Design the piece that tells a linear drive where it is. It rides on a 6 mm steel rod, moves 90 mm with the carriage at 10 mm/s, and works three roller-lever microswitches: one near each end and one between, whose roller it meets from either side. The middle switch is mounted the other way round.

From the rod's axis, a free roller's nearest point is at 3.4 mm. The switch trips when it is pushed out to 5.7 mm, give or take 1 mm; each switch can be slid to make up for that. The rollers are of steel, 4.8 mm across.

The fitter must be able to set the piece anywhere along the rod and lock it from the side. It runs dry in clean air. Ten a year.

A round cam needs no exact turning to face the rollers, only its screw hole kept away from them, so this is a plain turned piece with the same shape at both ends. The middle switch's roller can then be met from either side.

Its land is 12 mm across, a radius of 6 mm, which pushes the roller 0.3 mm past the nominal trip point. Sliding the switch covers the rest. The land is 6 mm long. On each side a ramp falls to 7.5 mm diameter over 5 mm, a slope of 2.25 in 5 or 24°, so the roller climbs without jamming. The ends stand only about 0.3 mm above a free roller. That makes 16 mm overall.

Brass C360 turns cleanly and runs dry against a steel roller. The bore is reamed to 6.02 mm to slide along the rod, and an M3 thread through the land takes a set screw.

The part in CadQuery (millimetres):

```python
"""Cam."""

import cadquery as cq

FIT = 0.04  # half of this is added to the bore, as play on the rod
CAM_ROD_D = 6
CAM_D, CAM_NOSE_D, CAM_FLAT, CAM_RAMP = 12, 7.5, 6, 5
CAM_L = CAM_FLAT + 2 * CAM_RAMP

cam = (
    cq.Workplane("XZ")
    .polyline([
        (0, 0),
        (CAM_NOSE_D / 2, 0),
        (CAM_D / 2, CAM_RAMP),
        (CAM_D / 2, CAM_RAMP + CAM_FLAT),
        (CAM_NOSE_D / 2, CAM_L),
        (0, CAM_L),
    ])
    .close()
    .revolve(360, (0, 0, 0), (0, 1, 0))
    .faces(">Z")
    .workplane(origin=(0, 0, CAM_L))
    .hole(CAM_ROD_D + FIT / 2)
)
cam = cam.cut(
    cq.Workplane("YZ", origin=(0, 0, CAM_L / 2)).circle(3 / 2).extrude(CAM_D)
)

result = cam
```
